- Brings gas into a capped water vial, round a finer needle that draws the sample from lower down.
- Datum: underside of the needle hub, measured downward.
- The hub has a bore of 3.25 mm, 4 mm deep, for this part's top, which is laser-welded to it all round. Gas enters there.
- The inner needle is 2.0 mm across, runs through the middle and goes on to 229 mm. It pierces the cap first.
- At sampling depth the cap's top lies at 153 mm. Gas must come out 8 to 15 mm below that.
- No gas may escape between the two needles at the lower end.
- A guide with a 3.7 mm bore steadies the pair just above the cap.
- Piercing force: up to 60 N, many times a day. Water up to 90 °C.
- 300 a year.

The guide's 3.7 mm bore and the 2.0 mm inner needle leave room for a tube of 3.2 mm outside with a 0.5 mm wall. A gap of 0.1 mm all round the inner needle remains, 0.66 mm² in all, for the gas. Even at the thin edge of the tip, 60 N over 1.4 mm² is only about 43 MPa.

The length is 173 mm: 4 mm in the hub and 169 mm below it. Two side eyes of 0.8 mm sit 6 mm above the tip, so gas leaves 10 mm below the top of the cap. Together they have more area than the gap and don't throttle it.

The last 4 mm taper from 3.2 to 2.4 mm, so the tube widens the cut made by the inner needle and doesn't punch a ring out of the septum. The tip's final 1.5 mm is swaged shut on the inner needle.

I use 316 tube for hot water, hard-drawn so that a knock doesn't leave it bent. It is cut to length, its tip is turned to a taper that ends at 2.6 mm, and the eyes are drilled across. Swaging then brings the tip from 2.6 to 2.4 mm. Turned to 2.4 mm at once, it would have a wall of only 0.1 mm over the 2.2 mm bore.

CAD program (build123d, mm):

```python
"""Outer needle. Hard-drawn tube. Its tapered tip is swaged shut on the inner needle, and the gas leaves by two side eyes.

Drawn as swaged. z = 0 is the tube's top, 4 mm above the hub's underside, and z points up.
"""

import math
from build123d import *

BACK = (0, 1, 0)


def sites(way, *points):
    """Places for holes and their screws: on the face, looking out of it."""
    return [Location(Plane(origin=p, z_dir=way)) for p in points]


def behind(places, grip):
    """The same holes on the far face of the work."""
    return [p * Pos(0, 0, -grip) * Rot(180, 0, 0) for p in places]


INNER_D = 2
OUTER_D = 3.2
OUTER_L = 173
NEEDLE_WALL = 0.5
EYE_D = 0.8
SWAGE = (OUTER_D - INNER_D) / 2 - NEEDLE_WALL


def outline(*corners):
    """A sketch through corners (u, v) or (u, v, radius)."""
    area = sum(a[0] * b[1] - b[0] * a[1] for a, b in zip(corners, corners[1:] + corners[:1]))
    with BuildSketch() as shape:
        Polygon(*[c[:2] for c in (corners if area > 0 else corners[::-1])], align=None)
        for u, v, radius in (c for c in corners if len(c) == 3):
            fillet(shape.vertices().sort_by_distance((u, v, 0))[0], radius)
    return shape.sketch


def turned(*profile, mode=Mode.ADD):
    """Revolves a profile of (radius, z) corners about the z axis."""
    revolve(Plane.XZ * outline(*profile), Axis.Z, mode=mode)


def drill(places, d, depth, point=False):
    with Locations(*places):
        Cylinder(d / 2, depth, align=(Align.CENTER, Align.CENTER, Align.MAX), mode=Mode.SUBTRACT)
    if point:
        with Locations(*behind(places, depth)):
            Cone(d / 2, 0, d / 2 / math.tan(math.radians(70)), align=(Align.CENTER, Align.CENTER, Align.MIN), mode=Mode.SUBTRACT)


swage = SWAGE

r, bore = OUTER_D / 2, OUTER_D / 2 - NEEDLE_WALL
with BuildPart() as tube:
    turned((bore, 0), (bore, 4 - OUTER_L), (bore - swage, 1.5 - OUTER_L), (bore - swage, -OUTER_L), (bore - swage + 0.2, -OUTER_L), (r, 4 - OUTER_L), (r, 0))
    drill(sites(BACK, (0, r, 6 - OUTER_L)), EYE_D, OUTER_D)

result = tube.part
```
